Flat walls must meet this bumper before they meet a toy quadcopter's propeller. There is one on each of four arms, so 800,000 a year.

Measure x outward from the rotor axis and heights from the floor. The propeller sweeps a radius of 33.5 mm, between heights 26.5 and 34. The bumper mounts on a polycarbonate housing that sticks out of the arm from x 7 to 13.4. The housing is 7 wide and 5.6 high, with R2 corners, centred at 19.6. Keys along its sides, up to x 12.4, are 8.1 across and 1.1 high, centred at 20.0. Four small ribs on the keys' tops stand 0.13 proud, to be crushed as the bumper goes on. Its underside has a pocket from x 8.4 to 12.2, 3.8 wide.

A user pushes the bumper on and pulls it off by hand, without tools. The craft weighs 57 g, and a fall of 1 m can land on one corner (0.56 J). Every gram shortens the flight.

Nylon 6 suits a part that has to bend and spring back, and moulding makes it in one piece.

Two slim rails run low under the propeller and rise outside it to a curved bar, 2 x 1.7 mm and about 34 long. The bar lies at 29.8, near the height of the blade tips, and reaches x 49, so it clears the blades by over 13 mm. One slanted brace ties the rails. There is no ring round the propeller, which saves mass but leaves its sides open.

The rails don't survive the 1 m fall if it lands straight on the bar. At x 33 they are two of 1.6 x 2.2, with the bar 7.7 above their middle, so at nylon's 45 MPa they carry 45 x 2.58/7.7 = 15 N. They give some 8 mm by then and spring back from 0.5 x 15 x 8 = 60 mJ, about a tenth of the 0.56 J. Beyond that they stay bent or break, and ten times the nylon in them would add some 12 g to the craft. So each box holds one spare bumper, which fits any arm. That is 200,000 more a year, 1,000,000 in all. The packing's designer is asked for its room, 42 x 34 x 15 mm, and for a note to change a bent one before flying.

A socket fits the housing's keys without side play. Below it, a tongue 3 wide and 0.7 thick snaps 0.35 into the pocket. Over 3.25 mm from root to barb, the strain is 1.5 x 0.7 x 0.35/3.25² = 3.5%, which nylon takes and ABS would not for long. A 25° ramp eases it on. The 45° back lets go at some 5 N.

CAD program (build123d, mm):

```python
"""Guard: four on the craft and a spare in its box."""

import math
from bisect import bisect
from build123d import *

SLIP = 0.1
SNUG = 0.05
NACELLE_END = 7
COVER_W, COVER_H, COVER_R, COVER_Z, COVER_END = 7, 5.6, 2, 19.6, 13.4
KEY_W = 8.1
KEY_H = 1.1
KEY_Z = 20
POCKET_X = (8.4, 12.2)
RING_W, RING_H, RING_R, RING_END = 9.8, 7.3, 2.7, 8.1
SILL_END, TONGUE_W, TONGUE_THICK, BARB, BARB_RAMP = 8.5, 3, 0.7, 0.35, 25  # the guard's spring catch, under the housing
RAIL = [(7.6, 4.1, 19.7, 1.5, 3.6), (13, 4.05, 19.9, 1.5, 3.3), (26, 3.3, 20.7, 1.5, 2.5), (33, 2.6, 22.1, 1.6, 2.2), (38, 2.2, 24.6, 1.5, 2.2), (41, 2.5, 27.2, 1.6, 2.2), (43.5, 3.6, 29.2, 1.9, 1.8), (45.5, 5.5, 29.7, 2.5, 1.4), (47.2, 7.2, 29.8, 3.8, 1.3)]
BAR_REACH, BAR_END, BAR_W, BAR_H, BAR_Z = 48, (44.9, 15.8), 2, 1.7, 29.8
BRACE_X, BRACE_ANGLE, BRACE_W, BRACE_H = 28, -28, 1.3, 1.4


def between(rows, x):
    """The row at x, on curves that pass through the given rows and never overshoot them."""
    rates = [[(v - u) / (b[0] - a[0]) for u, v in zip(a, b)] for a, b in zip(rows, rows[1:])]
    slopes = [rates[0], *([2 * p * q / (p + q) if p * q > 0 else 0 for p, q in zip(a, b)] for a, b in zip(rates, rates[1:])), rates[-1]]
    k = min(max(bisect([row[0] for row in rows], x) - 1, 0), len(rows) - 2)
    step = rows[k + 1][0] - rows[k][0]
    t = (x - rows[k][0]) / step
    return [(1 - t) ** 2 * ((1 + 2 * t) * a + t * step * p) + t * t * ((3 - 2 * t) * b + (t - 1) * step * q) for a, b, p, q in zip(rows[k], rows[k + 1], slopes[k], slopes[k + 1])]


def stations(start, end, count):
    """Places for a loft's sections, closer toward its ends."""
    steps = [k / (count - 1) for k in range(count)]
    return [start + (end - start) * (t + (1 - math.cos(math.pi * t)) / 2) / 2 for t in steps]


def guard_socket(start):
    """The housing's room in the guard. The keys bear on their flanks and undersides without play."""
    with BuildPart() as socket:
        with BuildSketch(Plane.YZ.offset(start)):
            with Locations((0, COVER_Z)):
                RectangleRounded(COVER_W + 2 * SNUG, COVER_H + 2 * SNUG, COVER_R + SNUG)
            with Locations((0, KEY_Z + SLIP / 2)):
                Rectangle(KEY_W, KEY_H + SLIP)
        extrude(amount=COVER_END - 0.3 - start)
    return socket.part


with BuildPart() as guard:
    with BuildSketch(Plane.XY.offset(BAR_Z - BAR_H / 2)):
        with BuildLine(mode=Mode.PRIVATE) as arc:
            ThreePointArc((BAR_END[0], -BAR_END[1]), (BAR_REACH, 0), BAR_END)
        SlotArc(arc.line.edge(), BAR_W)
    extrude(amount=BAR_H)
    fillet(guard.edges().filter_by(Plane.XY), 0.5)
    for side in (1, -1):
        for x in stations(RAIL[0][0], RAIL[-1][0], 24):
            _, y, z, width, depth = between(RAIL, x)
            with BuildSketch(Plane.YZ.offset(x)), Locations((side * y, z)):
                RectangleRounded(width, depth, 0.4)
        loft()
    _, y, z, _, _ = between(RAIL, BRACE_X)
    with Locations(Pos(BRACE_X, 0, z) * Rot(Y=-9) * Rot(Z=BRACE_ANGLE)):
        Box(BRACE_W, 2 * y / math.cos(math.radians(BRACE_ANGLE)) - 0.3, BRACE_H)
    with BuildSketch(Plane.YZ.offset(NACELLE_END)), Locations((0, COVER_Z)):
        RectangleRounded(RING_W, RING_H, RING_R)
    extrude(amount=RING_END - NACELLE_END)
    with BuildSketch(Plane.YZ.offset(RING_END)), Locations((0, COVER_Z)):  # the ring is longer below the rails
        RectangleRounded(RING_W, RING_H, RING_R)
        Rectangle(RING_W, RING_H, align=(Align.CENTER, Align.MIN), mode=Mode.SUBTRACT)
    extrude(amount=SILL_END - RING_END)
    add(guard_socket(NACELLE_END - 1), mode=Mode.SUBTRACT)
    with BuildSketch(Plane.XZ):  # a spring tongue; its barb enters the housing's pocket, and its 45 degree back lets go at a pull of some 5 N
        top, back, high = COVER_Z - COVER_H / 2 - SNUG, POCKET_X[1] + 2 * SNUG, BARB + SNUG
        peak, ramp = back - high - 0.3, high / math.tan(math.radians(BARB_RAMP))
        Polygon((RING_END, top - TONGUE_THICK), (back, top - TONGUE_THICK), (back, top), (back - high, top + high), (peak, top + high), (peak - ramp, top), (RING_END, top), align=None)
    extrude(amount=TONGUE_W / 2, both=True)

result = guard.part
```
